An M12 A-coded connector on a plastic cover needs its male contacts. There are two connectors with four contacts each, so 80,000 contacts a year. Heights are from the floor of the connector's cup.
- Above the floor, the contact mates with a standard female plug to IEC 61076-2-101, which takes 1 mm pins. The cup is 10 mm deep, and the tip stays 2.5 mm below its rim.
- The floor is PC-ABS, 3 mm thick. The contact passes through it and must not shift when plugs are pushed on or pulled off. The joint is part of an IP65 enclosure.
- Below the floor, a circuit board plugs on from underneath. Its spring sockets, for a 1 mm pin, reach from 11.5 to 15 mm below the datum.
- The four contacts stand on a 5 mm circle.
- Current is up to 0.2 A at 24 V, and the RS-232 signals use the same type of contact.

One straight pin does the work of a plug contact and a board contact, with no solder joint between them. It is 22.5 mm long: 7.5 mm up into the cup and 15 mm down to the end of the board's socket, so it uses the socket's whole depth.

The cover is moulded round the pin. A smooth pin could be pushed through the plastic, so it has a collar 1.5 mm wide and 0.6 mm thick. This lies in the middle of the 3 mm floor with 1.2 mm of plastic on each side, and also lengthens any leak path along the metal. Neighbouring collars still have 2 mm of plastic between them.

Brass C260 conducts well and can be upset cold. The collar takes only (1.5² − 1²) × 0.6 = 0.75 mm of extra wire, which one blow can gather; turning would cut the whole length down from thicker bar. Gold plating keeps contact resistance low for the signals. Both ends have 0.2 mm chamfers, to enter the sockets without scraping them.

The model, in OpenSCAD:

```openscad
// Contact pin, standing on its board end at z = 0. The floor of the connector's cup is at z = 15.

$fn = 96;

M12_H = 12;
M12_CUP_H = 10;
PIN_D = 1;
PIN_SUNK = 2.5;
M12_FLOOR = 3;
PIN_L = 22.5;
PIN_COLLAR = [1.5, 0.6];  // diameter, height
PIN_CHAMFER = 0.2;
COLLAR_Z = M12_H - M12_CUP_H - M12_FLOOR / 2;  // this and PIN_Z are heights over the cover's outer face, which lies 2 mm below the cup's floor
PIN_Z = M12_H - PIN_SUNK - PIN_L;

module chamfered_rod(d, h, c) {
    rotate_extrude()
        polygon([
            [0, 0],
            [d / 2 - c, 0],
            [d / 2, c],
            [d / 2, h - c],
            [d / 2 - c, h],
            [0, h]
        ]);
}

module pin() {
    union() {
        chamfered_rod(PIN_D, PIN_L, PIN_CHAMFER);
        translate([0, 0, COLLAR_Z - PIN_Z])
            cylinder(d = PIN_COLLAR[0], h = PIN_COLLAR[1], center = true);
    }
}

pin();
```
